A round-bottomed steel trough leads cable down into a trench. It is carried between two upright plates, one on each side, and must come off for repair. This part joins trough to upright.

- The upright's inner face is 200 mm from the trough's middle plane. It is 15 mm thick, with four 17.5 mm holes on a 180 × 100 grid.
- The grid's centre is 25 mm above the trough's lowest line.
- At that height the round shell has curved away. Only the edges of two cross plates reach out, to 175 mm from the middle plane. They are 10 and 20 mm thick and measure 290 over their outer faces, with the grid midway.
- A sole plate lies 58 mm below the trough's lowest line.
- Each joint carries 4 kNm in the upright's plane.
- There is no room for a spanner behind the joint.
- Four a year, for use in sea water.

With no access behind, the threads have to be in this part. It is an S355 plate, 24.5 mm thick when finished, which fills the gap from 175 to 200 mm but for 0.5 mm, with four M16 threads through it. The moment loads each bolt with 4,000/(4 × 0.103) = 9.7 kN. A bolt 35 mm long leaves 20 mm in the thread after the upright's 15.

Pads of the full 25 mm on both sides would leave the trough no clearance in the 400 mm between the uprights: a slightly thick plate, or a weld that pulls, would keep it out. After welding and before drilling, the pads are therefore faced until they measure 1 mm less over both than the uprights stand apart, which is 399 mm. They are cut from 30 mm plate, so that each has 5.5 mm to lose and comes out flat even where a weld has pulled it inward. The bolts then draw the uprights in.

The plate is 290 mm long, so it covers the edges of both cross plates and is welded to them; the shell itself is out of reach. Its ends are flush with the plates' outer faces, which leaves no ledge for a fillet, and no torch reaches inside. So both short ends have a bevel of 6 mm at 45° on the side toward the trough, cut before welding, and the welds fill it from outside. Each weld then carries 4,000/0.275 = 14.5 kN, which is 30 N/mm² on a 4 mm throat and the 120 mm between the rounded corners. Its height of 150 mm leaves 25 mm beyond the hole centres and stays 8 mm above the sole. The corners are rounded to 15 mm.

It is cut from plate, and drilled and tapped only after welding, so that heat can't pull the threads out of line with the upright.

The part in CadQuery (millimetres):

```python
"""Trough pad. The origin is the grid's centre, on the face toward the trough; x runs along the trough and z toward the upright."""

import cadquery as cq

TROUGH_R = 175
TOWER_X = 200
PAD_PLAY = 0.5  # the pad is faced after welding, so that the trough goes in between the uprights
TROUGH_PAD = (290, 150)
TROUGH_BOLTS = (180, 100)
WELD_BEVEL = 6

pad = (
    cq.Workplane("XY")
    .box(*TROUGH_PAD, TOWER_X - TROUGH_R - PAD_PLAY, centered=(True, True, False))
    .edges("|Z")
    .fillet(15)
    .faces(">Z")
    .workplane(origin=(0, 0, 0))
    .rect(*TROUGH_BOLTS, forConstruction=True)
    .vertices()
    .hole(16)
)

for s in (-1, 1):  # the welds to the cross plates lie in these bevels
    inner = s * (TROUGH_PAD[0] / 2 - WELD_BEVEL)
    outer = s * (TROUGH_PAD[0] / 2 + WELD_BEVEL)
    bevel = (
        cq.Workplane("XZ")
        .polyline([(inner, 0), (outer, 0), (outer, 2 * WELD_BEVEL)])
        .close()
        .extrude(TROUGH_PAD[1], both=True)
    )
    pad = pad.cut(bevel)

result = pad
```
